- This upright carries the tilt drive of a measuring head on a robot's mast. Datum: the tilt axis, on the drive's front face (mm).
- Drive: a round pilot 46 across and 2.5 high; six M4 threads on radius 27, the first level with the axis.
- The drive's 22 mm output shaft passes through. A lip seal 22 × 35 × 5 must sit round it, in front of the pilot.
- Base: top face 32 below the axis, 64 wide. It has a groove 10 wide and 19 deep, parallel to the tilt axis, with cables in it from 12 below the top face, and M4 screws that rise at ±24 from the middle, 4 in front of the datum face.
- A plate on the shaft swings round the axis, 46 away at its nearest.
- Loads: 37 N·m about the axis; shocks of 2.5 g on a 4 kg head.
- Dust. 100 a year.

The upright has to place the drive exactly over the base and pass 37 N·m down into it. I mill it from 6061 aluminium, 8 mm thick: 3 mm for the pilot's recess and 5 mm for the seal behind it. The recess is 46 mm across, the seal's bore 35 mm.

The top is round, radius 32 mm, so the swinging plate clears it by 14 mm. Below the axis the sides run straight down to the full 64 mm of the base. That keeps the foot screws far apart: 37 N·m over 48 mm pulls with 770 N, which an M4 holds easily.

Those screws enter the 8 mm edge in its middle, with 2 mm of metal on each side; the threads are 11.5 mm deep. A tongue, 9.94 mm wide and 3.5 mm deep, fits the base's groove and fixes the upright sideways, so the screws needn't locate it. Six 4.5 mm holes take the drive's screws.

The model, in build123d:

```python
"""Drive cheek."""

import math
from functools import cache
from build123d import *

nose_pilot = 46
nose_screw_r = 27
yoke_w = 64
cheek_t = 8
cheek_z = 1052
tongue_w = 10
cheek_screw_y = 24
tilt_z = 1084
pitch = {2.5: 0.45, 3: 0.5, 4: 0.7, 5: 0.8, 6: 1}
clearance = {2.5: 2.9, 3: 3.4, 4: 4.5, 5: 5.5, 6: 6.6}


def polar(r, *angles):
    return [(r * math.cos(math.radians(a)), r * math.sin(math.radians(a))) for a in angles]


def circle_of(r, count, start=0):
    return polar(r, *(start + 360 * k / count for k in range(count)))


def rounds(points, d, z0, z1, plane=Plane.XY, mode=Mode.ADD):
    with Locations(plane), Locations(*[(x, y, (z0 + z1) / 2) for x, y in points]):
        Cylinder(d / 2, abs(z1 - z0), mode=mode)


def drill(points, d, z0, z1, plane=Plane.XY):
    rounds(points, d, z0, z1, plane, Mode.SUBTRACT)


def tap(points, m, z0, z1, plane=Plane.XY):
    """A blind thread from z0 to z1; its core hole runs on by three pitches."""
    drill(points, m, z0, z1, plane)
    drill(points, round(m - pitch[m], 2), z0, z1 + math.copysign(3 * pitch[m], z1 - z0), plane)


O = [(0, 0)]
nose_screws = circle_of(nose_screw_r, 6)
cheek_drop = tilt_z - cheek_z
cheek_foot = Plane.XZ.offset(cheek_drop)
cheek_holes = [(x, cheek_t / 2) for x in (-cheek_screw_y, cheek_screw_y)]


def cheek():
    """A cheek lying flat, the tilt axis along z."""
    with BuildPart() as p:
        with BuildSketch():
            Circle(yoke_w / 2)
            Rectangle(yoke_w, cheek_drop, align=(Align.CENTER, Align.MAX))
            Rectangle(tongue_w - 0.06, cheek_drop + 3.5, align=(Align.CENTER, Align.MAX))
        extrude(amount=cheek_t)
    return p.part


@cache
def make_drive_cheek():
    with BuildPart() as p:
        add(cheek())
        drill(O, 35, 0, cheek_t)
        drill(O, nose_pilot, 0, 3)
        drill(nose_screws, clearance[4], 0, cheek_t)
        tap(cheek_holes, 4, 0, -11.5, cheek_foot)
    return p.part


result = make_drive_cheek()
```
